A survey drone carries satellite receivers with built-in compasses on thin masts. This part joins one receiver to its mast. Datum: the mast's axis and top end.

- Mast: carbon tube, 6 mm outside and 4 mm inside, with a slot 2 mm wide and 3 mm deep across its top.
- Receiver: round, 59.3 mm across, flat below, 40 g. A lead boss of 5 x 10 mm stands 2.5 mm out of its underside, centred 9 mm from the axis in line with the slot; the 10 mm side lies across that line.
- The lead's plug, 7 x 3.5 mm, goes into the boss from below.
- The receiver's heading must stay within 5 degrees of the mast's slot.
- Outdoor use, with constant motor vibration.
- 150 a year.

Heading is what matters here, so both neighbours are keyed. The seat is a shallow dish on a 10 mm deep socket, printed in PA12 powder: the socket's cross rib and the dish's slot come in one piece without tooling.

- **Mast key.** A rib 1.8 mm wide crosses the socket and drops into the 2 mm slot. Its play allows 0.2 / 6 rad, about 2 degrees. The rib also fits half a turn round, which would put the heading 180 degrees out, so the seat is glued on with its lead slot toward the middle of the drone.
- **Receiver key.** A 5.3 x 10.3 mm slot in the floor takes the lead boss and adds up to about 2 degrees more. The plug passes the same slot.
- **Dish.** The floor is 2.5 mm thick near the rim and 3.5 mm at the socket, so the boss ends inside it. A 1.2 mm rim stands 1.5 mm above the floor and centres the receiver with 0.3 mm of play. The rim doesn't hold it down, so the receiver is glued to the floor.
- **Socket.** Its bore is 6.3 mm, which leaves room for adhesive. The wall tapers from 12 mm across under the dish to 10 mm at the mouth.

CAD program (build123d, mm):

```python
"""Puck seat."""

from build123d import *

PRINT_PLAY = 0.3
MAST_D = 6
MAST_SLOT = (2, 3)
PUCK_BOSS = (5, 10)
PUCK_D = 62
SEAT_H = 4
SEAT_FLOOR = 2.5
SEAT_SOCKET = 10
PUCK_LEAD = 9
CUT = Mode.SUBTRACT


def slab(xs, ys, zs, mode=Mode.ADD):
    with Locations(tuple(sum(span) / 2 for span in (xs, ys, zs))):
        Box(*(abs(b - a) for a, b in (xs, ys, zs)), mode=mode)


def window(size, middle=0):
    """The span of a printed opening that takes this size."""
    return (middle - (size + PRINT_PLAY) / 2, middle + (size + PRINT_PLAY) / 2)


def turned(points):
    """Revolves a list of (radius, height) about z."""
    with BuildSketch(Plane.XZ) as half:
        Polygon(*points, align=None)
    revolve(half.sketch, Axis.Z)


with BuildPart() as seat:
    turned([(0, 0), ((MAST_D + PRINT_PLAY) / 2, 0), ((MAST_D + PRINT_PLAY) / 2, -SEAT_SOCKET), (5, -SEAT_SOCKET), (6, -1), (PUCK_D / 2 - 3, 0), (PUCK_D / 2, 2), (PUCK_D / 2, SEAT_H),
            (PUCK_D / 2 - 1.2, SEAT_H), (PUCK_D / 2 - 1.2, SEAT_FLOOR), (0, SEAT_FLOOR)])
    slab((-4, 4), (0.1 - MAST_SLOT[0] / 2, MAST_SLOT[0] / 2 - 0.1), (PRINT_PLAY - MAST_SLOT[1], 0))
    slab(window(PUCK_BOSS[0], PUCK_LEAD), window(PUCK_BOSS[1]), (-2, SEAT_FLOOR), CUT)  # the lead's plug passes too

result = seat.part
```
